- One of a pair that holds the hinge pin of a swinging arm at the end of a horizontal beam.
- Datum: the pin's axis. The pin is 25 mm thick and pressed into one cheek of each pair.
- The beam is a square steel tube, 160 × 160 × 8 mm. It ends 100 mm inboard of the pin; its top is 40 mm above the pin and its bottom 120 mm below.
- The arm's hub turns between the cheeks, which lie on the tube's two upright sides.
- Load on each cheek: 33 kN along the beam, from the lifting cylinder and sway together, and 1 kN along the pin.
- The arm moves slowly, outdoors, on a vibrating machine.
- 160 a year.

A flat plate welded to the tube's side reaches out to the pin with no joint between. I take 10 mm of S355. The pin presses on its hole with 33,000/(25 × 10) = 132 MPa, and the eye, 96 mm across, has 710 mm² beside the hole, so 47 MPa.

The force along the pin tries to bend the plate sideways over the 100 mm that stand free. At the tube's end the plate is about 139 mm high, and 1 kN gives 43 MPa there. That is why it stays deep at the root instead of tapering straight from eye to tail.

It lies on the tube for 215 mm, so the welds are long. The corners are rounded to 15 mm, which lets the weld run round without a stop. Plates are laser-cut, and both cheeks' holes are reamed in line after welding, because the heat would pull finished holes out of line.

The part in build123d (millimetres):

```python
"""Root cheek."""

from functools import cache
from math import acos, atan2, cos, hypot, sin
from build123d import *

CHEEK_T = 10
PIN_D = 25


def belt(*circles):
    """The outline that runs anticlockwise round circles (x, y, r); a negative r is a hollow, 0 a sharp corner."""
    runs = []
    for (x0, y0, r0), (x1, y1, r1) in zip(circles, circles[1:] + circles[:1]):
        a = atan2(y1 - y0, x1 - x0) - acos((r0 - r1) / hypot(x1 - x0, y1 - y0))
        runs.append((Vector(x0 + r0 * cos(a), y0 + r0 * sin(a)), Vector(x1 + r1 * cos(a), y1 + r1 * sin(a))))
    with BuildSketch() as s:
        with BuildLine():
            for (a, b), (c, _) in zip(runs, runs[1:] + runs[:1]):
                Line(a, b)
                if (c - b).length > 1e-6:
                    TangentArc(b, c, tangent=b - a)
        make_face()
    return s.sketch


@cache
def make_root_cheek():
    """The origin is the root pin."""
    with BuildPart() as p:
        extrude(belt((0, 0, 48), (-300, 5, 15), (-300, -85, 15), (-70, -85, 15)), CHEEK_T)
        Hole(PIN_D / 2)
    return p.part


result = make_root_cheek()
```
